- Carries the right drive wheel and its motor under an indoor robot, and lets the wheel rise and drop 9 mm.
- Datum: wheel axis at the motor's mounting face; x forward, y up, z outward.
- Motor: 56 diameter, inboard of the face. Boss 25 x 7 long, four M5 on a 44 circle.
- Wheel-bearing housing: outboard, flat flange of 70, centred on the end of that boss; four M4 at x ±27, y ±14.
- Pivot: 10 mm pin at x 118, y -37, in flanged bushes of 12 outside, between plates at z 6 and -46.2.
- Coil spring: 28 diameter, 101 long when fitted, at x -50, z -19, up to the deck at y 50. A round seat, 21 diameter and 4.8 high, is welded to the arm's floor inside its lower end.
- Rubber bumpers 5 high under the deck at x 0 and x 150, z 2.4, end the travel at ±4.4°.
- Loads: 122 N up at the tyre (z 68), 62 N from the spring.
- 20 a year.

The wheel stands well outboard, so the arm is twisted as well as bent: 122 x 65 + 62 x 21 is about 9 N m. A flat bar would leave that to one bush. I fold a channel from 4.76 mm S235, laser-cut first, with pivot eyes 45 apart that take the twist with about 205 N each. The inner leg stands only at the pivot, which leaves the motor free. The pivot holes end 3.2 mm from the bends, and folding would pull them oval and out of line. So they are laser-cut to 10 only, and both are bored to 12 H7 in one line after folding.

The web lies between motor and housing. At 4.76 it lets 2.2 mm of the 7 mm boss through to centre the housing. The motor's screws are countersunk, so the housing's flange lies flat over them, and its own four screws are tapped into the web.

The floor, 56 below the axis, gives the spring its 101 mm. A round crown of 36 radius meets the bumper above the axle after 9 mm of rise, and a horn ahead of the pivot meets the other at full droop. Both stops are part of the cut outline and need no added piece.

The model, in CadQuery:

```python
"""Right swing arm."""

import math
import cadquery as cq

BOTH = (1, -1)
HEAVY = 4.76
CLEAR = {3: 3.4, 4: 4.5, 5: 5.5, 6: 6.6, 8: 9}
DECK_Z = 130
DECK_X = 190
WHEEL_D = 160
MOTOR_BOSS = 25
MOTOR_PCD = 44
HOUSING_BOLTS = [(x * 27, y * 14) for x in BOTH for y in BOTH]
SWING_PIVOT = (-118, -37)
SWING_EYE_R = 14
SWING_FLOOR = -56
SWING_W = 45
SWING_FLOOR_W = 32.5
SWING_NOSE, SWING_TAIL = SWING_PIVOT[0] - SWING_EYE_R, 66
SWING_WEB = [(SWING_NOSE, SWING_FLOOR), (SWING_TAIL, SWING_FLOOR), (SWING_TAIL, -40), (25, 24), (-25, 24), (SWING_NOSE, -22)]
SWING_WINDOW_AT, SWING_WINDOW_D = (-62, -19), 36
CROWN_R = 36
SWING_HORN = (-156, 35.3)
SWING_HORN_R = 7
DECK_RISE = DECK_Z - WHEEL_D / 2
SWING_BEND_R = 5
SWING_BUSH = 12


def make_channel():
    """The bent sheet, open at the top, before its outline is cut."""
    height = DECK_RISE - SWING_FLOOR
    outer = (
        cq.Workplane("XY")
        .box(2 * DECK_X, height, SWING_W + HEAVY, centered=(True, False, False))
        .translate((0, SWING_FLOOR, -SWING_W))
        .edges("|X and <Y")
        .fillet(SWING_BEND_R + HEAVY)
    )
    inner = (
        cq.Workplane("XY")
        .box(2 * DECK_X, height, SWING_W - HEAVY, centered=(True, False, False))
        .translate((0, SWING_FLOOR + HEAVY, HEAVY - SWING_W))
        .edges("|X and <Y")
        .fillet(SWING_BEND_R)
    )
    return outer.cut(inner)


def make_left_swing_arm():
    eye_x, eye_y = SWING_PIVOT
    horn_x, horn_y = SWING_HORN
    horn_length = math.hypot(horn_x - eye_x, horn_y - eye_y)
    horn_angle = math.degrees(math.atan2(horn_y - eye_y, horn_x - eye_x))

    crown = cq.Workplane("XY").circle(CROWN_R).extrude(SWING_W, both=True)
    horn = (
        cq.Workplane("XY")
        .center((eye_x + horn_x) / 2, (eye_y + horn_y) / 2)
        .slot2D(horn_length + 2 * SWING_HORN_R, 2 * SWING_HORN_R, horn_angle)
        .extrude(SWING_W, both=True)
    )
    window = (
        cq.Workplane("XY")
        .center(*SWING_WINDOW_AT)
        .circle(SWING_WINDOW_D / 2)
        .extrude(SWING_W, both=True)
    )
    outline = (
        cq.Workplane("XY")
        .polyline(SWING_WEB)
        .close()
        .extrude(SWING_W, both=True)
        .union(crown)
        .union(horn)
        .cut(window)
    )

    # the inner leg stands only at the pivot
    around_eye = (
        cq.Workplane("XY", origin=(0, 0, -SWING_FLOOR_W))
        .rect(2 * DECK_X, 2 * DECK_Z)
        .pushPoints([(eye_x, eye_y - SWING_EYE_R)])
        .slot2D(4 * SWING_EYE_R, 2 * SWING_EYE_R, 90)
        .extrude(-SWING_W)
    )

    return (
        make_channel()
        .intersect(outline)
        .cut(around_eye)
        .copyWorkplane(cq.Workplane("XY", origin=(0, 0, HEAVY)))
        .pushPoints([SWING_PIVOT])
        .hole(SWING_BUSH)
        .pushPoints([(0, 0)])
        .hole(MOTOR_BOSS + 0.5, HEAVY)
        .polarArray(MOTOR_PCD / 2, 45, 360, 4)
        .cskHole(CLEAR[5], 11.2, 90, HEAVY)
        .pushPoints(HOUSING_BOLTS)
        .hole(4, HEAVY)
    )


result = make_left_swing_arm().mirror("YZ")
```
